- Holds an action camera on a drone. It goes in from behind and comes out by hand, at any tilt.
- Datum: hinge axis, cage upright, forward is −y.
- Camera: 28.5 wide, 13.1 deep, 44 high, 35 g. Lens 12.6 below its top, up to 18 across and 8 proud. Side buttons 21 above its foot.
- A foam pad, 24 × 6 × 2, goes between camera and front wall and works at 30 % squeeze.
- Base: 3.3 mm slots centred at x ±3.15, M3 bolt, deck 6 mm below the axis. Ahead of y −6 the deck is open, 34 mm wide.
- Tilt 0 to 35 degrees, with a stop at each end.
- 20 g landings; glancing knocks on the lens.
- 60 a year.

Loading from behind means an open-backed box. The camera's foot goes over a sill into a pocket, then the body tips upright under a sloping roof until two side latches click behind it.

I choose PA12, printed upright so that the latches bend along the layers. Each is 1.1 mm thick and about 13.7 mm long, and moves 1.4 mm: 1.5 × 1.1 × 1.4 / 13.7² = 1.2 % strain. Square 1.2 mm hooks hold the camera, and their flared tails are spread by hand to free it.

The walls are 1.8 mm and leave 0.3 mm of play across the camera. The pad sits in a 0.8 mm recess and pushes the camera back onto the hooks.

A 4 mm hood guards the lens from the side; the longest lens still stands 1.6 mm past it. Openings serve the buttons and let air in at the front. Two 3 mm fingers carry the hinge, and a heel on each meets the deck as the stop at 35 degrees. At 0 the cage's back meets the deck's front edge.

The part in CadQuery (millimetres):

```python
"""Cage. An open-backed box for the action camera, which goes in from behind at any tilt, with no tool and the hinge left tight.

Leaning back 35 degrees, its foot goes over the sill into the pocket; it is then tipped upright under the roof until both latches
click behind it. The cushion keeps it against their square hooks and the pocket's heel. Spreading the latches' tails lets it tip out.
The hood shields its lens. Origin on the hinge."""

from math import asin, cos, degrees, radians, sin
import cadquery as cq

DECK = 36                       # height of the drone's top plate, 7.5 under the base; the deck that the cage meets is the base's upper face
M3_CLEAR = 3.3
PLAY = 0.3
DAMPER_GAP = 7.5
BASE_T = 2
BASE_Z = DECK + DAMPER_GAP
HINGE_Z = 51.5
FINGER_R = 5
FINGER_T = 3
FINGER_GAP = 0.15
FINGER_X = FINGER_T + FINGER_GAP
FINGER_ROOT = HINGE_Z - BASE_Z - BASE_T - PLAY  # the cage's fingers reach down to just above the deck
CAGE_RANGE = (0, 35)
CAGE_W, CAGE_D, CAGE_H, CAGE_WALL, CAGE_EDGE = 32.4, 17, 50, 1.8, 1
CAGE_FRONT, CAGE_BACK, CAGE_TOP, SILL, SILL_T = -25, -6, 40, 0.5, 1.2
HOOD, HOOD_D, HOOD_R, HOOD_WALL, HOOD_EDGE, LENS_WINDOW, LENS_DROP = (33.4, 32.4), 4, 7.5, 2.4, 0.6, 24.5, 16.8
VENTS, VENT_PITCH, VENT_SIZE, VENT_Z = 8, 3.5, (2.2, 2.6), -2
BUTTON_WINDOW, BUTTON_Z = (8, 14), 13
ACTION_W, ACTION_T, ACTION_H = 28.5, 13.1, 44  # the stripped action camera's body; its lens may be 18 across and 8 proud
CUSHION, CUSHION_T, CUSHION_Z, CUSHION_SUNK, SQUEEZE = (24, 6), 2, 6.5, 0.8, 0.6  # foam, squeezed 30% by the camera
LATCH_Z, LATCH_H, LATCH_T, LATCH_GAP = 29.5, 11, 1.1, 0.6
HOOK, HOOK_LAND, HOOK_RAMP, PINCH = 1.2, 0.6, 3, 0.2
ROOF_PLAY, ROOF_RAMP = 0.1, 8   # the roof slopes down to the camera's upper front edge
ROOF_LEAD = (5.5, 0.9)          # a lead-in under its rear edge lets the lens pass
CAGE_FLOOR = CAGE_TOP - CAGE_H + CAGE_WALL
CUSHION_SEAT = CAGE_FRONT + CAGE_WALL - CUSHION_SUNK
ACTION_BACK = CUSHION_SEAT + CUSHION_T - SQUEEZE + ACTION_T
HEEL_R, HEEL_REACH = 1.5, 6.5   # stops the cage on its base


def polar(radius, angle):
    return radius * cos(radians(angle)), radius * sin(radians(angle))


def slab(width, height, radius, y, z, depth):
    """An upright block with rounded corners, its front at y and its middle at height z."""
    return cq.Workplane("XZ", origin=(0, y, z)).rect(width, height).extrude(-depth).edges("|Y").fillet(radius)


lens = CAGE_TOP - LENS_DROP
roof, eave, face, inside = CAGE_TOP - CAGE_WALL, CAGE_FRONT + CAGE_D, CAGE_FRONT + CAGE_WALL, CAGE_W / 2 - CAGE_WALL
grip, tail = ACTION_W / 2 - PINCH, ACTION_BACK + HOOK_LAND + HOOK_RAMP
heel_angle = CAGE_RANGE[1] - degrees(asin((HINGE_Z - BASE_Z - BASE_T - HEEL_R) / HEEL_REACH))

cage = slab(CAGE_W, CAGE_H, CAGE_EDGE, CAGE_FRONT, CAGE_TOP - CAGE_H / 2, CAGE_BACK - CAGE_FRONT)
slope = (                       # the sides narrow from the sill to the roof
    cq.Workplane("YZ")
    .polyline([(CAGE_BACK, SILL), (CAGE_BACK, CAGE_TOP), (eave, CAGE_TOP), (eave, LATCH_Z - LATCH_H)]).close()
    .extrude(CAGE_W, both=True)
)
hood_front = CAGE_FRONT - HOOD_D
hood = (
    slab(*HOOD, HOOD_R, hood_front, lens, HOOD_D)
    .cut(slab(HOOD[0] - 2 * HOOD_WALL, HOOD[1] - 2 * HOOD_WALL, HOOD_R - HOOD_WALL, hood_front, lens, HOOD_D))
    .faces("<Y").edges().chamfer(HOOD_EDGE)
)
room = (                        # the camera's room
    cq.Workplane("YZ")
    .polyline([(face, CAGE_FLOOR), (ACTION_BACK, CAGE_FLOOR), (CAGE_BACK - SILL_T, SILL), (0, SILL), (0, roof + ROOF_LEAD[1]),
               (eave, roof + ROOF_LEAD[1]), (eave - ROOF_LEAD[0], roof), (face + ROOF_RAMP, roof),
               (face, CAGE_FLOOR + ACTION_H + ROOF_PLAY)]).close()
    .extrude(inside, both=True)
)
cage = cage.cut(slope).union(hood).cut(room)

vents = (
    cq.Workplane("XZ", origin=(0, CAGE_FRONT, VENT_Z))
    .rarray(VENT_PITCH, 1, VENTS, 1).rect(*VENT_SIZE)
    .extrude(-CAGE_WALL)
)
cage = (
    cage.cut(slab(LENS_WINDOW, LENS_WINDOW, HOOD_R - 3, CAGE_FRONT, lens, CAGE_WALL))
    .cut(vents)
    .cut(slab(CUSHION[0] + PLAY, CUSHION[1] + PLAY, 1, CUSHION_SEAT, CUSHION_Z, CUSHION_SUNK))
)

button_window = (
    cq.Workplane("YZ", origin=(0, CAGE_FRONT + CAGE_D / 2, BUTTON_Z))
    .rect(*BUTTON_WINDOW).extrude(CAGE_W, both=True)
    .edges("|X").fillet(3)
)
latch_window = (
    cq.Workplane("YZ", origin=(0, face + CAGE_D / 2, LATCH_Z))
    .rect(CAGE_D, LATCH_H + 2 * LATCH_GAP).extrude(CAGE_W, both=True)
)
latch = (
    cq.Workplane("XY", origin=(0, 0, LATCH_Z))
    .polyline([(inside, face), (grip, ACTION_BACK), (grip - HOOK, ACTION_BACK), (grip - HOOK, ACTION_BACK + HOOK_LAND),
               (inside + HOOK_LAND, tail), (CAGE_W / 2 - PLAY, tail), (grip + LATCH_T, ACTION_BACK), (inside + LATCH_T, face)]).close()
    .extrude(LATCH_H / 2, both=True)
)
cage = cage.cut(button_window).cut(latch_window).union(latch).union(latch.mirror("YZ"))

finger = (
    cq.Workplane("YZ")
    .circle(FINGER_R).extrude(FINGER_T / 2, both=True)
    .polyline([(CAGE_BACK, -FINGER_ROOT), (0, -FINGER_R), (0, SILL), (CAGE_BACK, SILL)]).close()
    .extrude(FINGER_T / 2, both=True)
    .moveTo(*polar(HEEL_REACH / 2, heel_angle)).slot2D(HEEL_REACH + 2 * HEEL_R, 2 * HEEL_R, heel_angle)
    .extrude(FINGER_T / 2, both=True)
    .moveTo(0, 0).circle(M3_CLEAR / 2).extrude(FINGER_T / 2, both=True, combine="cut")
)
for side in (-1, 1):
    cage = cage.union(finger.translate((side * FINGER_X, 0, 0)))

result = cage
```
